This piece is the rear half of a robot's forearm. It joins the flange that rolls the forearm to the fork that carries the wrist, and the wrist's cables run through it.

Datum is the roll flange's front face, with distances forward along the roll axis.
- Roll flange: a locating spigot of 88 mm, 3 mm high, and twelve M5 threads on a 126 mm circle.
- Fork: its rear face lies at 150 mm, with a recess of 96 mm, 3 mm deep, eight M6 threads on a 72 mm circle, and a 52 mm cable opening.
- Both circles are evenly spaced. At zero roll the M5 threads start 15° from level, and the M6 threads 22.5°.

The elbow drive can put 410 N m of bending into it and the roll drive 70 N m of twist. Both ends must run true to each other, since any error shows at the torch. The elbow motor lifts it, so keep it light. Spatter and dust outside. We build 1,500 robots a year.

Bending governs, and a round tube resists it equally at every roll angle. I cast it in A356 in a permanent mould over a sand core, then bore and turn the ends true to each other.

The bore is 88 mm and seats directly on the roll flange's spigot. The outside tapers to 100 mm, which leaves a 6 mm wall at the thinnest place. The section modulus there is about 39,000 mm³, so 410 N m gives 10 MPa.

The rear flange is 142 mm across and 9 mm thick, with twelve clearance holes outside the tube. The front end can't have such a flange, because the fork's threads lie on only 72 mm. So it closes to a thick end wall with a 52 mm hole for the cables. Its eight screws go in from inside the tube, before the rear end is joined. A 96 mm spigot, 3.2 mm high, centres the fork. At 3 mm, the depth of the recess, the spigot's end and the shoulder round it would both touch the fork, and two faces can't be relied on to seat at once. So the shoulder stands 0.2 mm clear of the fork, and the spigot's end always seats, right under the screws.

The model, in CadQuery:

```python
"""Forearm tube. Z runs forward along the roll axis, with the roll flange's front face at z = 146; x is level at zero roll."""

import cadquery as cq

SLIP = 0.04
CLEARANCE = {3: 3.4, 4: 4.5, 5: 5.5, 6: 6.6, 8: 9, 10: 11, 12: 13.5}
TUBE_FROM, TUBE_TO, TUBE_FLANGE_R, COLLAR_R, COLLAR_FROM = 146, 296, 71, 57, 270
TUBE_BORE, TUBE_SPIGOT = 88, 96
TUBE_SHOULDER = TUBE_TO - 0.2  # clear of the fork's rear face, so that the spigot's end always seats

FOREARM_GRIP, FORK_GRIP = 9, 29
TUBE_SEAT = TUBE_FROM + FOREARM_GRIP
TUBE_END = TUBE_TO + 3
BORE_R, SPIGOT_R, FORK_BORE_R = TUBE_BORE / 2, TUBE_SPIGOT / 2 - SLIP / 2, 26
WAIST_FROM, WAIST_TO = TUBE_SEAT + 8, COLLAR_FROM - 10
BREAK = 0.6

FOREARM_TUBE_PROFILE = [
    (BORE_R, TUBE_FROM + BREAK),
    (BORE_R + BREAK, TUBE_FROM),
    (TUBE_FLANGE_R - BREAK, TUBE_FROM),
    (TUBE_FLANGE_R, TUBE_FROM + BREAK),
    (TUBE_FLANGE_R, TUBE_SEAT),
    (COLLAR_R, TUBE_SEAT),
    (COLLAR_R, TUBE_SEAT + 2.5),
    (53.8, WAIST_FROM),
    (50, WAIST_TO),
    (COLLAR_R, COLLAR_FROM),
    (COLLAR_R, TUBE_SHOULDER - BREAK),
    (COLLAR_R - BREAK, TUBE_SHOULDER),
    (SPIGOT_R, TUBE_SHOULDER),
    (SPIGOT_R, TUBE_END - BREAK),
    (SPIGOT_R - BREAK, TUBE_END),
    (FORK_BORE_R + BREAK, TUBE_END),
    (FORK_BORE_R, TUBE_END - BREAK),
    (FORK_BORE_R, COLLAR_FROM + BREAK),
    (FORK_BORE_R + BREAK, COLLAR_FROM),
    (BORE_R, COLLAR_FROM),
]


def outer_edge(z):
    """Picks the circular edge on the outside of the tube at that height."""
    return lambda e: e.geomType() == "CIRCLE" and e.radius() > 49 and abs(e.Center().z - z) < 0.01


piece = cq.Workplane("XZ").polyline(FOREARM_TUBE_PROFILE).close().revolve(360, (0, 0, 0), (0, 1, 0))

# The waist runs smoothly into the flange and the collar
piece = piece.edges().filter(outer_edge(WAIST_FROM)).fillet(8)
piece = piece.edges().filter(outer_edge(WAIST_TO)).fillet(8)
piece = piece.edges().filter(outer_edge(COLLAR_FROM)).fillet(4)

# Forearm screws, through the flange
piece = (
    piece.copyWorkplane(cq.Workplane("XY", origin=(0, 0, TUBE_SEAT)))
    .polarArray(126 / 2, 15, 360, 12)
    .hole(CLEARANCE[5], FOREARM_GRIP)
)

# Fork screws, through the front end
piece = (
    piece.copyWorkplane(cq.Workplane("XY", origin=(0, 0, TUBE_END)))
    .polarArray(72 / 2, 22.5, 360, 8)
    .hole(CLEARANCE[6], FORK_GRIP)
)

result = piece
```
